- Crossbar of a humanoid upper body. It carries both arms, the head and a distance sensor from one tee at its middle.
- Datum: the floor of one end socket. The other socket's floor is at 212 mm. Both sockets have a 20.3 mm bore, 19 mm deep, with fore-and-aft holes for an M4 bolt 7 mm from the floor.
- The tee has the same bore, runs from 91 to 121 mm, and has parallel M4 holes at 98 and 114 mm.
- A head clamp (20.1 mm bore) sits at 39 to 62 mm and a sensor sleeve (20.3 mm) at 123 to 171 mm. Both slide on from an end.
- Worst loads: 7.5 N m of vertical bending at the tee's mouth, and 4.2 N m of twist from each end.
- Indoors, dry. Five a year.

The bores ask for a round 20 mm bar. Stock PVC water pipe with a 2.3 mm wall fits them, and needs only a saw and a drill.

Bending: the section modulus is 509 mm³, so 7.5 N m gives 15 MPa, which PVC takes for a short lift. The bolt holes run fore and aft, near the neutral axis of that bending, so they cost little strength.

Twist: 4.2 N m across the 17.7 mm mean diameter puts 237 N on each wall at an end bolt, or 237 / (4 x 2.3) = 26 MPa. Epoxy in the sockets shares that. The holes are 4.1 mm, close on the M4 bolts, so that the arms don't rock.

I cut the pipe to 211 mm. Each end then stands 0.5 mm off its floor, and the bolts, not the saw cut, set the position.

The part in CadQuery (millimetres):

```python
"""Shoulder bar."""

import cadquery as cq

RIGHT, LEFT = -1, 1  # the robot's own sides, as the sign of z from the bar's middle
SIDES = {RIGHT: "right", LEFT: "left"}
PIPE_D, PIPE_WALL, PIPE_GAP = 20, 2.3, 0.5  # the ends stand off the sockets' floors: the cross bolts locate them, and epoxy fills the sockets' play
BOLT_FIT = {3: 3.1, 4: 4.1}  # the cross bolts carry torque, so their holes are drilled close
BAR_HALF = 106
BAR_BOLT_X = 99
TEE_BOLT_X = 8

BAR_HOLES = [(BAR_HALF + side * x, BOLT_FIT[4]) for x in (TEE_BOLT_X, BAR_BOLT_X) for side in SIDES]
length = 2 * BAR_HALF
holes = BAR_HOLES

part = (
    cq.Workplane("XY")
    .workplane(offset=PIPE_GAP)
    .circle(PIPE_D / 2)
    .circle(PIPE_D / 2 - PIPE_WALL)
    .extrude(length - 2 * PIPE_GAP)
)
for z, d in holes:
    part = part.cut(cq.Workplane("XZ").center(0, z).circle(d / 2).extrude(PIPE_D, both=True))

result = part
```
